- Two of these clamp a motor's aluminium housings end to end; 12,000 a year.
- Datum: the seat under the head, on the rear housing.
- From there the bolt passes 99 mm of aluminium in 3.4 mm holes, then enters a 5 mm thick aluminium flange tapped M3 right through. The flange's far side is a mounting face, and nothing may stand out of it.
- Room for the head: 3.2 mm from the axis to the housing's outside, 4.7 mm high under a cover.
- Tightened from the head end only.
- Each bolt must keep at least 250 N of clamp against motor torque and shaft load.
- The housings run up to 60 K warmer than at assembly.

The clamp needed is small: 250 N on an M3 thread's 5.03 mm² is 50 MPa. Heat asks for more. Aluminium grows about 11 millionths per kelvin more than steel, so 60 K adds up to 11e-6 × 60 × 205,000 = 135 MPa. I choose 23MnB4, hardened to class 10.9, so tightening load and heat together stay well below yield.

The bolt is headed from wire and its thread rolled. The shank stays at 2.7 mm, close to the blank size for a rolled M3. Being long and slim, it stretches about 0.08 mm at 1 kN, so a little settling in the joints costs little clamp.

Length under the head is 103.5 mm, which leaves the tip 0.5 mm below the mounting face. The 9 mm thread engages 4.5 mm of the flange and has as much to spare behind it.

The head is 5.5 mm across and 3 mm high, with a 2.5 mm hexagon socket, since there is no room for a spanner beside it.

CAD program (FreeCAD, mm):

```python
"""Tie bolt."""

import math

import FreeCAD as App
import Part
from FreeCAD import Vector

LEAD = 0.3
TIE_L, TIE_THREAD, TIE_SHANK_D = 103.5, 9, 2.7


def half_section(points):
    """The (radius, z) outline of a round feature."""
    outline = [Vector(r, 0, z) for r, z in points]
    return Part.Face(Part.makePolygon(outline + outline[:1]))


CAP_HEADS = {2: (3.8, 2, 1.5), 2.5: (4.5, 2.5, 2), 3: (5.5, 3, 2.5)}  # ISO 4762: head, height, key
SOCKET_DEPTH = 0.55

head_d, head_h, key = CAP_HEADS[3]
shank, start = TIE_SHANK_D / 2, TIE_THREAD - TIE_L
bolt = half_section([
    (0, -TIE_L), (1.5 - LEAD, -TIE_L), (1.5, LEAD - TIE_L), (1.5, start),
    (shank, start), (shank, 0), (head_d / 2, 0), (head_d / 2, head_h - LEAD),
    (head_d / 2 - LEAD, head_h), (0, head_h),
]).revolve(Vector(0, 0, 0), Vector(0, 0, 1), 360)

corner_r = key / 2 / math.cos(math.radians(30))
corners = [
    Vector(corner_r * math.cos(math.radians(60 * i)), corner_r * math.sin(math.radians(60 * i)), head_h)
    for i in range(6)
]
socket = Part.Face(Part.makePolygon(corners + corners[:1])).extrude(Vector(0, 0, -head_h * SOCKET_DEPTH))
bolt = bolt.cut(socket)

result = bolt
Part.show(result)
```
